In a screw-driven lifting platform, three guide bushes slide down fixed posts. If a limit switch fails, something must stop the platform before the mechanism runs into itself. One such stop is needed at each post.

- Post: 20 mm diameter, upright. Its faced seat, 36 mm across, is the datum.
- Bush: steel with a seal inside its end, 32 mm outside, with a 0.6 mm chamfer at its lower end. That end stands 91 mm above the seat at the bottom of the working stroke.
- The platform may run 1 mm past its stroke, no more.
- Worst load: 9.4 kN on one stop, from the loaded platform's weight and the drive's full force.
- The stop is put in place before the platform, and never has to move.
- Indoors, dry. 1,200 a year.

A length of tube round the post does the whole job. It can't fall over and shifts by 1 mm at most, so it needs no fastening and simply stands on the seat.

The length follows from the bush: 91 less the 1 mm of overrun gives 90 mm. The outside is 32 mm, the same as the bush and inside the 36 mm seat. The 22 mm bore leaves 1 mm all round the post, so the sleeve drops on by hand and does not touch the running surface when it stands centred.

The bush lands on it with the steel rim round its seal. Even if only 1 mm of that rim touches inside the chamfer, a ring from 28.8 to 30.8 mm or 94 mm², the worst load presses on it with 9,400 / 94 = 100 MPa, below the yield of S235. Precision steel tube is sawn to length, tumbled and zinc plated. Only the length needs care.

The model, in build123d:

```python
"""Stop sleeve."""

from build123d import *

HIGH = 60
OVERRUN = 1
POST_BUSH_L = 42
POST_FLANGE = 8
CARRIAGE_Z = 170
CARRIAGE_T = 15
CARRIAGE_TOP = CARRIAGE_Z + CARRIAGE_T
SLEEVE_D = 32
SLEEVE_WALL = 5
SLEEVE_L = CARRIAGE_TOP + POST_FLANGE - POST_BUSH_L - OVERRUN - HIGH
UP = (Align.CENTER, Align.CENTER, Align.MIN)
CUT = Mode.SUBTRACT

with BuildPart() as sleeve:
    Cylinder(SLEEVE_D / 2, SLEEVE_L, align=UP)
    Cylinder(SLEEVE_D / 2 - SLEEVE_WALL, SLEEVE_L, align=UP, mode=CUT)

result = sleeve.part
```
